Behind a 7-inch touch display in a robot's head, a bracket keeps the display in its frame and carries a small computer. From the display's centre, four M3 bosses end at (±96, ±30) mm, 1 mm behind the display's back, which measures 165 × 100 mm; the computer's board, 110 × 70 mm with holes at (±50, ±30) mm, goes behind, and a flat lead joins the two at the centre. A touch presses with about 5 N, though in misuse a palm may push the glass with 100 N. The head is dry inside; 200 a year.

Display and bosses vary by some tenths of a millimetre, so the bracket must not touch the glass unit directly. Two foam strips, 1.5 mm thick and squeezed to 1 mm, lie between them and take up the difference.

The bracket is a flat plate, 204 × 76 mm, laser-cut from 3.04 mm 5052 aluminium and tumbled so that it cannot cut the lead. An opening of 70 × 44 mm lets the lead through. Four pressed-in standoffs carry the computer, 9 mm behind the plate. M3 × 8 screws hold the plate and reach 5 mm into the bosses.

The opening leaves two strips 16 mm wide, each with 16 × 3.04²/6 = 24.6 mm³. A touch of 5 N bends each with about 95 N mm, or 95/24.6 = 4 MPa. A palm of 100 N gives twenty times that, 1900/24.6 = 77 MPa, or 154 MPa if one strip takes it all, against the alloy's yield of some 190. A plate of half the thickness, 1.52 mm, would suit touching, but a palm would take it to about 310 MPa and bend it for good.

The part in FreeCAD (millimetres):

```python
"""Screen bracket."""

import FreeCAD as App
import Part
from FreeCAD import Vector

SHELF_T = 3.04  # the sheet of the robot's shelf; a palm on the glass would bend half of it for good
CLEAR = {3: 3.4, 4: 4.5, 5: 5.5, 6: 6.6}  # clearance holes by thread
STANDOFF = {3: (4.2, 12), 4: (7.1, 20)}  # self-clinching standoffs: across, long


def quad(x, y):
    return [(sx * x, sy * y) for sy in (-1, 1) for sx in (-1, 1)]


BORDER = (180, 111, 2)
BRACKET_SCREWS = quad(96, 30)
PANEL_PC_HOLES = quad(50, 30)


def rounded_plate(x, y, r):
    """A plate centred on the origin, with its upright edges rounded."""
    box = Part.makeBox(x, y, SHELF_T, Vector(-x / 2, -y / 2, 0))
    upright = [e for e in box.Edges if abs(e.CenterOfMass.z - SHELF_T / 2) < 1e-6]
    return box.makeFillet(r, upright)


def spots(places, d):
    """Cylinders of one diameter."""
    return [Part.makeCylinder(d / 2, SHELF_T, Vector(x, y, 0)) for x, y in places]


bracket = rounded_plate(BORDER[0] + 24, 76, 5)
bracket = bracket.cut(rounded_plate(70, 44, 6))
bracket = bracket.cut(spots(BRACKET_SCREWS, CLEAR[3]))
bracket = bracket.cut(spots(PANEL_PC_HOLES, STANDOFF[3][0]))

result = bracket
Part.show(result)
```
